- A horizontal rail in a machine guard's largest panels. The same part serves at bottom, middle and top.
- It joins two uprights of 20 × 30 mm tube, 1,448 mm apart, and must lie flush with their front.
- A 3 mm clear sheet lies on that front face, held by 4.8 mm tapping screws. They stand 145.3 mm from the first upright and then every 165.3 mm, eight in all.
- At the middle rail two sheets meet, within 20 mm of height. Their edges interlock in tongues, so that the screws, all at the rail's mid-height, go through one sheet and the other in turn.
- Load: a person leaning on it with 300 N at mid-length.
- Indoors.
- 150 a year.

The sheets' joint and the load both point to a 20 mm square tube. It is just high enough to back two sheets and shallow enough to lie flush in front of a 30 mm upright.

With a 1.5 mm wall, 300 N at the middle of 1,448 mm gives 109 N m and about 180 MPa, taking the ends as free. S235 yields at 235 MPa. It would bend some 15 mm and spring back. A 1 mm wall would reach about 245 MPa and stay bent.

The eight holes are 3.8 mm, so the tapping screws cut their own thread in the wall. They are in one face only, and the nearest is over 80 mm from mid-length; the moment is smaller there, but the weakened section still sees about 185 MPa. Their spacing is the same from either end, so the rail fits either way round.

It is sawn square, drilled, welded between the uprights and coated with the frame.

CAD program (build123d, mm):

```python
"""Long rail, drawn on end: z runs along it from the first upright, and its front faces +x."""

import math
from build123d import *

X = Vector(1, 0, 0)
Y = Vector(0, 1, 0)


def facing(way, x=0, y=0, z=0):
    """A place on a face whose outward normal is way."""
    return Location(Plane((x, y, z), x_dir=Y if abs(way.X) > 0.5 else X, z_dir=way))


def outline(corners, radius=0):
    """A polygon through (x, y) or (x, y, corner radius)."""
    if sum(a[0] * b[1] - b[0] * a[1] for a, b in zip(corners, [*corners[1:], corners[0]])) < 0:
        corners = corners[::-1]
    points, arcs = [Vector(c[0], c[1]) for c in corners], []
    for k, corner in enumerate(corners):
        r, p = corner[2] if len(corner) > 2 else radius, points[k]
        a, b = (points[k - 1] - p).normalized(), (points[(k + 1) % len(points)] - p).normalized()
        half = math.radians(a.get_angle(b)) / 2
        arcs.append((p + a * (r / math.tan(half)), p + (a + b).normalized() * (r / math.sin(half) - r), p + b * (r / math.tan(half))) if r else (p,))
    with BuildSketch() as sketch:
        with BuildLine():
            for before, arc in zip(arcs[-1:] + arcs, arcs):
                Line(before[-1], arc[0])
                if len(arc) > 1:
                    ThreePointArc(*arc)
        make_face()
    return sketch.sketch


def disc(radius, x=0, y=0):
    with BuildSketch() as sketch:
        with Locations((x, y)):
            Circle(radius)
    return sketch.sketch


def block(sketch, z0, z1, draft=0, edge=0):
    """A plan drawn from z0 toward z1, narrowing by the draft, with its far edge rounded."""
    with BuildPart() as part:
        extrude(sketch, abs(z1 - z0), taper=draft)
        if edge:
            fillet(part.faces().sort_by(Axis.Z)[-1].edges(), edge)
    return Pos(0, 0, z0) * (part.part if z1 > z0 else part.part.mirror(Plane.XY))


FEATURES = []  # what the machines cut, in the order drawn; the programs are worked out from it


def feature(kind, places=(Location(),), cutter=None, **sizes):
    FEATURES.extend(dict(sizes, kind=kind, place=place) for place in places)
    if cutter and places:
        add([place * cutter for place in places], mode=Mode.SUBTRACT)


def holes(places, d, depth):
    feature("hole", places, block(disc(d / 2), 0, -depth), d=d, depth=depth)


def sawn(length, **section):
    """A length of stock along z from 0."""
    feature("sawn", length=length, section=section)
    with BuildSketch() as sketch:
        if section["type"] == "box":
            RectangleRounded(section["w"], section["h"], section["r"])
            RectangleRounded(section["w"] - 2 * section["wall"], section["h"] - 2 * section["wall"], section["r"] - section["wall"], mode=Mode.SUBTRACT)
        elif section["type"] == "polygon":
            add(outline(section["outline"]))
            for hole in section.get("holes", []):
                add(outline(hole), mode=Mode.SUBTRACT)
        elif section["type"] == "angle":
            Rectangle(section["w"], section["wall"], align=Align.MIN)
            Rectangle(section["wall"], section["h"], align=Align.MIN)
        else:
            Circle(section["d"] / 2)
            if section["type"] == "tube":
                Circle(section["d"] / 2 - section["wall"], mode=Mode.SUBTRACT)
    extrude(sketch.sketch, length)


def box_tube(size, length):
    w, h, wall = size
    sawn(length, type="box", w=w, h=h, wall=wall, r=1.5 * wall)


UPRIGHT = (20, 30, 2)
RAIL = (20, 20, 1.5)
RAIL_SCREW_PITCH = 310
PANE_TONGUES = 4
SHORT_BAY = 1000
LONG_BAY = 1494
REAR_BAY = 754
PANEL_GAP = 3  # between each welded panel and the guard's post on either side
SHORT_PANEL, LONG_PANEL, REAR_PANEL = (bay - 2 * PANEL_GAP for bay in (SHORT_BAY, LONG_BAY, REAR_BAY))


def rail_screws(width):
    bays = 2 * PANE_TONGUES + 1 if width == LONG_PANEL else math.ceil(width / RAIL_SCREW_PITCH)
    return [width * k / bays for k in range(1, bays)]


width = LONG_PANEL

with BuildPart() as part:
    box_tube(RAIL, width - 2 * UPRIGHT[0])
    holes([facing(X, RAIL[0] / 2, 0, x - UPRIGHT[0]) for x in rail_screws(width)], 3.8, RAIL[2])

result = part.part
```
